- Only chassis of a small robot car; carries 1.1 kg, three times that when set down. Indoors, splashed. 200 a year.
- Datum: centre of the underside; x forward, y left, mm.
- On top: water cup, base 76 with its edge rounded 4, rim 101, (0, 0); cell holder 80 x 77, (-91.5, 0); charger 34 x 18, (-125, -49.5), whose rear plug's grip reaches just below its board; fuse foot 11 x 6, (-68.5, -48); snap-in switch 8.5 x 13.5, 2 mm panel, (-140.5, 10); driver 43 x 43 x 24.6, (77, 0), M3 at (58.5, ±18.5), under a heat sink at z 31; tenons 5 x 20 and 4 deep, x 105.5 and 122; edgewise sensor boards 45 x 1.6, (0, ±65.8).
- Below: motors, y ±41.2 to ±60, shafts x ±75, z -10.5, cases x ±40 to ±86.3, rising 11.25 above them; wheels 65 x 26, y ±75; controller, M3 at (-115.3, 24.1), (-63.2, 19), (-63.2, -8.9); flame sensors 32 x 14, (121, 0), (110.5, ±50) turned 32° outward, eyes to x 148; radio 37 x 16, (-13.5, -74.5); servo socket 18 x 10, (4, 14).

Many light units must land in the right place on one wet-proof plate. I use 5 mm foamed PVC, routed from both sides, since a laser would release acid gas.

The motor cases rise 0.75 mm above the underside, so their seats are that deep and run out at the edge. Most other glued units get seats 0.8 mm deep with 0.5 mm of play. The driver sinks 2 mm, which leaves 3.4 mm below the heat sink, and a cross-shaped window under it lets air rise. Pockets 2 mm deep clear the controller's solder tails, and its screws are countersunk below the cell holder.

Behind the charger a 1.2 mm relief takes the plug's grip. The switch's recess thins the sheet to 2 mm for its snaps.

The outline narrows to 120 mm between the wheels, 2 mm from the tyres. The curved nose reaches x 151 and covers the flame sensors' eyes. All wire holes lie outside the cup's rim, so drips miss them.

The part in build123d (millimetres):

```python
"""Deck."""

from build123d import *

WHEEL_D = 65
WHEELBASE = 150
AXLE_Z = WHEEL_D / 2
SHEET = 5  # foamed PVC
DECK_Z = 43  # underside
DECK_L = 302
DECK_W = 120  # between the wheels
WING_L = 75
WING_W = 168
NOSE_W = 170
NOSE_X = 111  # where the wheel cut-outs end
NOSE_R = 145
NOSE_ARC = 21  # degrees of NOSE_R to each side
CORNER_R = 2.5  # inside corners of the cut-outs
TIP_R = 1
SEAT = (47, 24)  # shallow seats that line up the gear motors and run out at the deck's edge
NEST = 0.8  # depth of the seats that locate whatever else is glued to the sheet
NEST_PLAY = 0.5
NEST_R = 1.1
TENON_W = 20  # hidden tenons locate mast and post while the glue sets
JOINT_PLAY = 0.5  # takes a sheet that is 0.3 over size, and its paint
SEAT_PLAY = 0.2  # where a part is pushed home against one wall
RELIEF_D = 2.2  # frees the corners of the mortises and the switch's window
MAST_HOLE = (117.5, 25, 13)  # wire holes, all outside the tub's drip line: x, y, diameter
MOTOR_HOLE = (84, 29, 7)  # on both sides
CHARGER_HOLE = (-116, -49.5, 9)
PUMP_HOLE = (-16, 54.5, 8)
DRIVER_SLOT = (58, -30, 18, 7)  # for the converter's feed and the driver's plug: x, y, length, width
PIN_SLOT = (14, 6)  # for a side sensor's pins and plug
GROOVE = 2  # takes the edge of a side sensor's board
BRIDGE_SEAT = 2  # sinks the driver clear of the converter's heat sink
BRIDGE_WINDOW = (46, 30)  # a cross under the driver, for its solder tails, rising air and spilt water
TAIL_ROOM = [(7, 24.1, 50, 5.5), (11.5, -24.1, 41, 5.5), (-29.5, -2.5, 12, 46),  # over the controller's solder tails, in its frame
             (30.6, 1.3, 6, 8.5), (-18.5, 1, 22, 43)]  # the Uno R3's ICSP header; its second header, crystal and the jack's rear lug
TAIL_DEPTH = 2
USB_ROOM = (6, 13)  # behind the charger, for the 12.35 x 6.5 grip of a USB Type-C plug; it runs out at the deck's edge
USB_DEPTH = 1.2
SCREW_HOLE = 3.4  # M3
COUNTERSINK = 6.9  # for ISO 10642 M3
SWITCH_AT = (-140.5, 10)  # on the open tail, away from the wheels
SWITCH_PANEL = 2  # the deck is thinned to this for the switch's snaps
SWITCH_RECESS = (14, 18)
MAST_X = 103  # its back
POST_X = 119.5
TUB_SEAT_D = 74.6
PCB = 1.6
TT_W = 22.5
TT_T = 18.8
TT_CRADLE = 35
TT_Y = DECK_W / 2 - TT_T  # inner side
SEAT_DEPTH = AXLE_Z + TT_W / 2 - DECK_Z
EXTENSION = (18, 10, 4.6)  # the socket of the servo's extension lead
EXTENSION_AT = (4, 14)
HOLDER = (80, 77, 18.5)
HOLDER_X = -91.5
SONAR = (45, 20)
SONAR_Y = 65
FLAME = (32, 14)
FLAME_X = 121
FLAME_CORNER = (110.5, 50, 32)  # x, y, degrees outward
UNO_HOLES = [(-20.3, -24.1), (31.8, -19), (31.8, 8.9)]  # those that have room for a standoff
UNO_X = -95
BRIDGE = 43
BRIDGE_X = 77
BRIDGE_HOLES = 37  # apart; the two rear ones, away from the heat sink, take screws
RADIO = (37, 16)
RADIO_AT = (-13.5, -74.5)
CHARGER = (34, 18)
CHARGER_AT = (-125, -49.5)
USB_AT = (CHARGER_AT[0] - CHARGER[0] / 2 - 1, CHARGER_AT[1])  # its socket's mouth
FUSE_AT = (-77, -48)  # next to the pack's plus lead, with room behind it to draw off its cap
FUSE_FOOT = (8.5, 11, 6)  # x, length, width
SWITCH_CUT = (13.5, 8.5)
SIDES = (-1, 1)


def deck_outline():
    half = DECK_L / 2
    with BuildSketch() as plan:
        with BuildLine():
            nose = CenterArc((half - NOSE_R, 0), NOSE_R, -NOSE_ARC, 2 * NOSE_ARC)
            TangentArc(nose @ 1, (NOSE_X, NOSE_W / 2), tangent=nose % 1)
            TangentArc(nose @ 0, (NOSE_X, -NOSE_W / 2), tangent=-(nose % 0))
            Line((NOSE_X, -NOSE_W / 2), (NOSE_X, NOSE_W / 2))
        make_face()
        mirror(about=Plane.YZ)
        Rectangle(2 * NOSE_X, DECK_W)
        Rectangle(WING_L, WING_W)
        fillet([v for v in plan.vertices() if abs(abs(v.Y) - DECK_W / 2) < 0.01], CORNER_R)
        fillet([v for v in plan.vertices() if abs(v.Y) > WING_W / 2 - 0.01], TIP_R)
    return plan.sketch


def opening(length, width):
    """A window for a square-cornered part, with a relief at each corner of its ends."""
    with BuildSketch() as window:
        Rectangle(length, width)
        with GridLocations(length, width - RELIEF_D, 2, 2):
            Circle(RELIEF_D / 2)
    return window.sketch


def mortise(width=SHEET + JOINT_PLAY):
    return opening(TENON_W + JOINT_PLAY, width).rotate(Axis.Z, 90)


def wire_holes():
    x, y, d = MOTOR_HOLE
    return [MAST_HOLE, (x, y, d), (x, -y, d), CHARGER_HOLE, PUMP_HOLE]


def mortises():
    return [(x + SHEET / 2, 0) for x in (MAST_X, POST_X)]


def motor_seats():
    x, y = WHEELBASE / 2 - TT_CRADLE - SEAT_PLAY + SEAT[0] / 2, TT_Y - SEAT_PLAY + SEAT[1] / 2
    return [(end * x, side * y) for end in SIDES for side in SIDES]


def wire_slots():
    """Rectangles (x, y, length, width) through the deck."""
    return [DRIVER_SLOT, *[(0, side * (SONAR_Y - PIN_SLOT[1] / 2), *PIN_SLOT) for side in SIDES]]


def bridge_window():
    return [(BRIDGE_X, 0, *BRIDGE_WINDOW), (BRIDGE_X, 0, *BRIDGE_WINDOW[::-1])]


def tail_room():
    return [(UNO_X + x, -y, length, width) for x, y, length, width in TAIL_ROOM]


def nest(x, y, size, turn=0, depth=NEST):
    """A seat for a part of this size: x, y, length, width, degrees, depth."""
    return x, y, size[0] + NEST_PLAY, size[1] + NEST_PLAY, turn, depth


def upper_nests():
    return [nest(HOLDER_X, 0, HOLDER), nest(*CHARGER_AT, CHARGER), nest(FUSE_AT[0] + FUSE_FOOT[0], FUSE_AT[1], FUSE_FOOT[1:]),
            nest(BRIDGE_X, 0, (BRIDGE, BRIDGE), depth=BRIDGE_SEAT), nest(*USB_AT, USB_ROOM, depth=USB_DEPTH)]


def flame_spots():
    x, y, turn = FLAME_CORNER
    return [(FLAME_X, 0, 0), *[(x, side * y, side * turn) for side in SIDES]]


def lower_nests():
    return [*[nest(x, y, FLAME, turn) for x, y, turn in flame_spots()], nest(*RADIO_AT, RADIO), nest(*EXTENSION_AT, EXTENSION)]


def sonar_grooves():
    """Each as the two ends of its centre line."""
    return [[(end * SONAR[0] / 2, side * (SONAR_Y + PCB / 2)) for end in SIDES] for side in SIDES]


def controller_holes():
    return [(UNO_X + x, -y) for x, y in UNO_HOLES]


def bridge_holes():
    return [(BRIDGE_X - BRIDGE_HOLES / 2, side * BRIDGE_HOLES / 2) for side in SIDES]


def switch_opening():
    return opening(*SWITCH_CUT).rotate(Axis.Z, 90)


def rounded(rectangles):
    with BuildSketch() as plan:
        for x, y, length, width in rectangles:
            with Locations((x, y)):
                RectangleRounded(length, width, CORNER_R)
    return plan.sketch


def grooves(lines):
    with BuildSketch() as plan:
        for start, end in lines:
            SlotCenterPoint((Vector(start) + Vector(end)) / 2, end, GROOVE)
    return plan.sketch


with BuildPart() as deck:
    extrude(deck_outline(), SHEET)
    with BuildSketch():
        with Locations(*mortises()):
            add(mortise())
        with Locations(SWITCH_AT):
            add(switch_opening())
        add(rounded(wire_slots() + bridge_window()))
        for x, y, d in wire_holes():
            with Locations((x, y)):
                Circle(d / 2)
        with Locations(*bridge_holes()):
            Circle(SCREW_HOLE / 2)
    extrude(amount=SHEET, mode=Mode.SUBTRACT)
    for rectangles, depth in (([(*spot, *SEAT) for spot in motor_seats()], SEAT_DEPTH), (tail_room(), TAIL_DEPTH),
                              ([(*SWITCH_AT, *SWITCH_RECESS)], SHEET - SWITCH_PANEL)):
        extrude(rounded(rectangles), depth, mode=Mode.SUBTRACT)
    for nests, top in ((lower_nests(), False), (upper_nests(), True)):
        for x, y, length, width, turn, depth in nests:
            with BuildSketch(Plane.XY.offset(SHEET - depth if top else 0)):
                with Locations((x, y)):
                    RectangleRounded(length, width, NEST_R, rotation=turn)
            extrude(amount=depth, mode=Mode.SUBTRACT)
    with BuildSketch(Plane.XY.offset(SHEET)):
        Circle(TUB_SEAT_D / 2)
        add(grooves(sonar_grooves()))
    extrude(amount=-NEST, mode=Mode.SUBTRACT)
    with Locations(*[(x, y, SHEET - NEST) for x, y in controller_holes()]):
        CounterSinkHole(SCREW_HOLE / 2, COUNTERSINK / 2, SHEET, 90)

result = deck.part
```
